Please design the part that closes a mower's chassis at a drive wheel and carries the wheel's shaft. Datum: the chassis's flat outer face is z = 0, on the axle, z outward.

- Chassis: 46 mm bore; four holes for 4.2 mm thread-forming screws on a 47 mm square. A flat gasket, 45 × 55 × 1.5 mm, seals there.
- Gearbox: its face lies at z = 0 from inside. Pilot 25 mm, 3 mm high; four M3 threads on a 36 mm circle, on the square's centre lines, each screw with a 3 × 1 O-ring.
- Shaft: 12 mm, out to z = 35, in two bearings 12 × 24 × 6 and one seal 12 × 24 × 5.
- Wheel: it begins at z = 24, but is hollow within 88 mm radius up to z = 35.

Loads are 100 N across the shaft at z = 46 and 7 N m about it. It is hosed down (IP66). We need 40,000 a year.

The wheel's load lies outside both bearings, so I set them apart, 14.5 mm between centres. The inner one starts at z = 3.5, just past the gearbox pilot, the outer one at 18, and the seal follows at 24.5. The outer bearing then takes 100 × 39.5/14.5 = 272 N, which suits its size.

Glass-filled PA6, injection moulded, is stiff enough and needs no machining. Core pins from both sides form the seats and meet behind the inner bearing; the narrower bore between the seats gives each bearing its shoulder. The seats are 23.8 mm, so the 24 mm rings press in.

A 4 mm plate, 60 mm square, carries a hub with walls about 3 mm thick. Four gussets toward the corners take the bending and leave the gearbox screws free. The gasket's groove is 1.2 mm deep and squeezes it by 0.3 mm. The corner screws lie outside that ring. The gearbox screws lie inside it, so each has an O-ring pocket 0.8 mm deep.

The model, in CadQuery:

```python
"""End cap."""

from math import cos, hypot, radians, sin, tan
import cadquery as cq

DRAFT = 1
CLEAR_D = 4.5
SEAT_GRIP = 0.2
PAD_W = 60
PAD_R = 6
PAD_SCREWS = 47
GASKET_BORE = 45
GASKET_D = 55
GASKET_GROOVE = 1.2
GEAR_PCD = 36
GEAR_PILOT = 25
CAP_T = 4
CAP_BEARINGS = (3.5, 18)
CAP_L = 30


def lean(height, draft=DRAFT):
    return abs(height) * tan(radians(draft))


def polar(radius, angle):
    return radius * cos(radians(angle)), radius * sin(radians(angle))


def pairs(points):
    """Each point and its mirror image across x = 0."""
    return [(side * p[0], *p[1:]) for p in points for side in (1, -1)]


def pin(d, z0, z1, draft=DRAFT, points=((0, 0),)):
    """Bosses or cored holes along z: d across at z0, narrowing by their draft toward z1."""
    h, base, way = abs(z1 - z0), cq.Vector(0, 0, z0), cq.Vector(0, 0, z1 - z0)
    if draft:
        solid = cq.Solid.makeCone(d / 2, d / 2 - lean(h, draft), h, base, way)
    else:
        solid = cq.Solid.makeCylinder(d / 2, h, base, way)
    return cq.Workplane("XY").pushPoints(points).eachpoint(lambda loc: solid.moved(loc))


def inside_corner(edge):
    """Whether an edge joins the ribs, the boss and the plate to each other."""
    c = edge.Center()
    reach = 28 if c.z < CAP_T + 0.1 else 16
    return hypot(c.x, c.y) < reach and edge.BoundingBox().zmax < CAP_L - 8


PAD_HOLES = pairs([(PAD_SCREWS / 2, way * PAD_SCREWS / 2) for way in (-1, 1)])
GEAR_SCREWS = [polar(GEAR_PCD / 2, 90 * k) for k in range(4)]

first, second = CAP_BEARINGS

ribs = (
    cq.Workplane("XY", origin=(0, 0, CAP_T))
    .polarArray(20, 45, 360, 4)
    .rect(16, 2.5)
    .extrude(CAP_L - 6 - CAP_T, taper=DRAFT)
    .intersect(
        cq.Workplane("XZ")
        .polyline([(0, CAP_T), (27, CAP_T), (13, CAP_L - 6), (0, CAP_L - 6)])
        .close()
        .revolve(360, (0, 0, 0), (0, 1, 0))
    )
)
plate = (
    cq.Workplane("XY")
    .placeSketch(cq.Sketch().rect(PAD_W, PAD_W).vertices().fillet(PAD_R))
    .extrude(CAP_T, taper=DRAFT)
)
cap = plate.union(ribs).union(pin(30.2, CAP_T, CAP_L, 0.7))
cap = cap.edges().filter(inside_corner).fillet(1.2)

# flat seats for the screws' heads
cap = cap.cut(pin(5.7, CAP_T + 2, CAP_T, points=GEAR_SCREWS))

cap = cap.cut(pin(22.2, CAP_L, 0))
cap = cap.cut(pin(GEAR_PILOT + 0.3, 0, first - 0.3))
for start in CAP_BEARINGS:
    cap = cap.cut(pin(24 - SEAT_GRIP, start, start + 6, 0))  # bearing 6901
cap = cap.cut(pin(24 - SEAT_GRIP + 2 * lean(CAP_L - second - 6, 0.7), CAP_L, second + 6, 0.7))  # oil seal 12 x 24 x 5
for mouth, way in ((first - 0.3, 1), (CAP_L, -1)):
    cap = cap.cut(pin(24.7, mouth, mouth + way / 2, 45))

cap = cap.cut(
    cq.Workplane("XY")
    .circle((GASKET_D + 1.6) / 2)
    .circle((GASKET_BORE - 1) / 2)
    .extrude(GASKET_GROOVE)
)
cap = cap.cut(pin(CLEAR_D, CAP_T, 0, points=PAD_HOLES))
cap = cap.cut(pin(3.3, CAP_T, 0, points=GEAR_SCREWS))
cap = cap.cut(pin(5.4, 0, 0.8, 0, GEAR_SCREWS))  # O-ring 3 x 1

result = cap
```
